On the outer end of a 3 mm aluminium rod, something has to keep a foam float from sliding off into a fuel tank. The float is threaded on afterwards from the rod's other end; it has a 3.1 mm bore that opens to 4.3 mm over the last 7.5 mm before its outer face, and that face must come to rest against this part. The pull in vibration is about 1 N, the joint lives in diesel or petrol for good, weight counts because it hangs at the end of a 350 mm arm, and 20,000 a year are wanted.

The float arrives from the other end, so the stop can be fixed for good before it. I make a hollow button in 304 stainless, cold-headed from wire, which wastes almost no metal and suits a piece this small at 20,000 a year.

The head is 7 mm across and 1.3 mm thick. It covers the 4.3 mm recess and bears on a ring of foam 0.95 mm wide, and its edges are rounded by 0.4 mm so as not to cut the foam. The shank is 4.2 mm, which goes into the recess, and 6.5 mm long. Its 3.1 mm bore is 5.5 mm deep, so the rod bottoms in it and sets the position. The wall left is 0.55 mm, thin enough to crimp 0.2 mm into the rod; that holds a 1 N pull without glue. The whole cap weighs under 1 g.

The model, in OpenSCAD:

```openscad
// Float cap. A hollow button, crimped on the rod's end before the float is slid over it.

$fn = 96;

eps = 0.01;

CRIMP = 0.2;    // a ring die closes a sleeve and necks what is in it: depth,
CRIMP_L = 2;    // and run-out to each side
ROD_D = 3;
CAP_D = 7;
CAP_H = 1.3;
CAP_EDGE = 0.4;
CAP_SHANK = 4.2;
CAP_BORE = 3.1;
CAP_L = 6.5;
CAP_GRIP = 5.5; // the rod bottoms in the cap

crimped = true;

// The ring by which a crimp at z narrows a round face: taken from an outside, added to a bore.
// Half section; over lengthens its lower end.
module neck(diameter, z, over = 0) {
    r = diameter / 2;
    arc_r = (CRIMP_L * CRIMP_L + CRIMP * CRIMP) / (2 * CRIMP);
    half_angle = asin(CRIMP_L / arc_r);
    steps = 24;
    polygon(concat(
        [for (i = [0 : steps])
            let (a = half_angle * (2 * i / steps - 1))
            [r - CRIMP + arc_r * (1 - cos(a)), z + arc_r * sin(a)]],
        [
            [r + CRIMP, z + CRIMP_L],
            [r + CRIMP, z - CRIMP_L - over],
            [r, z - CRIMP_L - over]
        ]
    ));
}

// Half section of the button, with both rims rounded
module button() {
    hull() {
        square([CAP_D / 2 - CAP_EDGE, CAP_H]);
        for (z = [CAP_EDGE, CAP_H - CAP_EDGE])
            translate([CAP_D / 2 - CAP_EDGE, z])
                circle(r = CAP_EDGE);
    }
}

module cap() {
    rotate_extrude()
        difference() {
            union() {
                difference() {
                    union() {
                        translate([0, CAP_L])
                            button();
                        square([CAP_SHANK / 2, CAP_L + eps]);
                    }
                    translate([0, -eps])
                        square([CAP_BORE / 2, CAP_GRIP + eps]);
                }
                if (crimped)
                    neck(ROD_D, CRIMP_L);
            }
            if (crimped)
                neck(CAP_SHANK - CAP_BORE + ROD_D, CRIMP_L, over = eps);
        }
}

cap();
```
